The power connector of a servo motor stands on this piece, which covers the opening where the leads come out. Datum: the frame's flat top, z = 0, at the connector's axis; x toward the rear.

Frame: two bare round pads, 14 mm across and 0.3 deep, with M4 threads at y = ±13. Opening 24 x 18 mm, centred at x = 6. An earth screw at x = -23.5, y = -12, 6 mm high, must be covered too. The frame ends at x = 24.5, and its flat is 59 mm wide.

Connector: flange 41.3 mm square and 3 mm thick, on a 1 mm gasket squeezed to 0.8 mm, four M3 x 8 screws with 0.4 mm toothed washers on a 31.8 mm square, shell 32 mm across reaching 11 mm down, solder cups 15 mm. Its seat may be 30 mm high at most.

The inside must stay dry to IP67. The piece must also be earthed to the frame, metal to metal, with outside paint everywhere else. Expect pulls on the cable. 3,000 a year.

Sealing and earthing pull against each other: a full rubber joint insulates. So two inner feet at the M4 screws stand on the bare pads, and the rim round them is set back 1.6 mm from the frame. A 2 mm gasket is squeezed there by 20%, always the same, because the feet stop it.

- The screws sit inside, under the 35 mm opening for the connector, so no hole leads through the outer wall.
- The body is 25 mm high, which puts its top at 26.6 mm. The solder cups end some 12 mm above the frame, with room for bending the leads.
- The foot reaches 32.5 mm forward to cover the earth screw and 24 mm to the rear. Above a knee 10 mm over the rim the walls lean in to a 42 mm square top.
- The M3 threads are blind, 5 deep in 8 mm bosses, so they cannot leak.

A380 die casting gives 3 mm walls with draft; the front one, which leans in most, is 2.4 mm thick above the knee. Only feet, rim, top and holes are machined.

The model, in CadQuery:

```python
"""Pedestal. Here z = 0 is the rim's face, 1.6 mm above the frame's flat top."""

import math
import cadquery as cq

BARE_DEPTH = 0.3
DIE_STOCK = 0.6  # machining stock of the die castings
POWER_TAP = 5
TAP_WALL = 8
TAP_BOSS = 5.4
FOOT_GAP = 1.6
PEDESTAL_H, PEDESTAL_KNEE, KNEE_R, PEDESTAL_TOP = 25, 10, 6, 42
PEDESTAL_FRONT, PEDESTAL_REAR, PEDESTAL_W = 32.5, 24, 52
PEDESTAL_WALL, PEDESTAL_ROOF, POWER_HOLE = 3, 5, 35
FEET_Y, FEET_W, FEET_T, FEET_IN, FEET_OUT = 13, 8, 4, 9.2, 17.5  # the pedestal's inner feet, which stand on bare metal and earth it
FEET_H = FOOT_GAP + BARE_DEPTH
POWER_PITCH = 31.8


def square_of(pitch):
    return [(x * pitch / 2, y * pitch / 2) for x, y in ((-1, -1), (1, -1), (1, 1), (-1, 1))]


FEET_HOLES = [(0, -FEET_Y), (0, FEET_Y)]


def pedestal_reach(foot, z):
    """How far a wall stands from the receptacle's axis: upright to the knee, then leaning in to the receptacle's square."""
    lean = max(z - PEDESTAL_KNEE, 0) / (PEDESTAL_H - PEDESTAL_KNEE)
    return (foot - min(z, PEDESTAL_KNEE) * math.tan(math.radians(2.5))) * (1 - lean) + PEDESTAL_TOP / 2 * lean


def pedestal_outline(left, right):
    heights = (-DIE_STOCK, PEDESTAL_KNEE, PEDESTAL_H + DIE_STOCK)
    points = [(-pedestal_reach(left, z), z) for z in reversed(heights)]
    points += [(pedestal_reach(right, z), z) for z in heights]
    return cq.Sketch().polygon(points + points[:1]).vertices(">>Y[1]").fillet(KNEE_R)


def pedestal_section(z, wall=0, radius=3):
    """X runs to the rear."""
    front, rear, side = (pedestal_reach(foot, z) - wall for foot in (PEDESTAL_FRONT, PEDESTAL_REAR, PEDESTAL_W / 2))
    section = cq.Sketch().rect(front + rear, 2 * side).vertices().fillet(radius)
    return section.moved(cq.Location(cq.Vector((rear - front) / 2, 0, z)))


def pedestal_throat():
    """The opening under the receptacle, which goes down to the inner feet."""
    return cq.Workplane(
        obj=cq.Solid.makeCone(
            POWER_HOLE / 2 - 0.8, POWER_HOLE / 2, PEDESTAL_H + DIE_STOCK - FEET_T, pnt=cq.Vector(0, 0, FEET_T)
        )
    )


def feet_outline(z, length):
    y = FEET_IN + length / 2
    return cq.Workplane("XY", origin=(0, 0, z)).pushPoints([(0, -y), (0, y)]).slot2D(length, FEET_W, 90)


def pedestal_casting():
    s, ceiling = DIE_STOCK, PEDESTAL_H - PEDESTAL_ROOF
    across = (
        cq.Workplane("YZ", origin=(-PEDESTAL_W, 0, 0))
        .placeSketch(pedestal_outline(PEDESTAL_W / 2, PEDESTAL_W / 2))
        .extrude(2 * PEDESTAL_W)
    )
    casting = (
        cq.Workplane("XZ", origin=(0, PEDESTAL_W, 0))
        .placeSketch(pedestal_outline(PEDESTAL_FRONT, PEDESTAL_REAR))
        .extrude(2 * PEDESTAL_W)
        .intersect(across)
        .edges()
        .filter(lambda edge: edge.BoundingBox().zlen > 0.1)
        .fillet(2)
    )
    # bosses for the receptacle's screws
    bosses = (
        cq.Workplane("XY", origin=(0, 0, PEDESTAL_H - TAP_WALL))
        .polarArray(POWER_PITCH / math.sqrt(2) + 5, 45, 360, 4)
        .slot2D(10 + TAP_BOSS, TAP_BOSS)
        .extrude(TAP_WALL, taper=-4)
    )
    room = (
        cq.Workplane("XY")
        .placeSketch(*[pedestal_section(z, PEDESTAL_WALL, 1.5) for z in (-s, PEDESTAL_KNEE, ceiling)])
        .loft(ruled=True)
        .faces(">Z")
        .edges()
        .fillet(0.8)
        .cut(feet_outline(-s, 20).extrude(ceiling + s, taper=-2))
        .cut(bosses)
    )
    feet = feet_outline(-s, 13).extrude(-FEET_H, taper=3)
    return casting.cut(room).union(feet).cut(pedestal_throat())


machined = (
    cq.Workplane("XY", origin=(0, 0, -FEET_H))
    .rect(2 * PEDESTAL_W, 2 * PEDESTAL_W)
    .extrude(FEET_H + PEDESTAL_H)
)
# the rim is set back for the gasket
setback = (
    cq.Workplane("XY")
    .rect(2 * PEDESTAL_W, 2 * PEDESTAL_W)
    .rect(2 * FEET_W, 2 * FEET_OUT)
    .extrude(-FEET_H)
)

pedestal = (
    pedestal_casting()
    .intersect(machined)
    .cut(setback)
    .copyWorkplane(cq.Workplane("XY", origin=(0, 0, PEDESTAL_H)))
    .pushPoints(FEET_HOLES)
    .hole(2 * 2.25)
    .pushPoints(square_of(POWER_PITCH))  # M3
    .hole(2 * 1.5, POWER_TAP)
)

result = pedestal
```
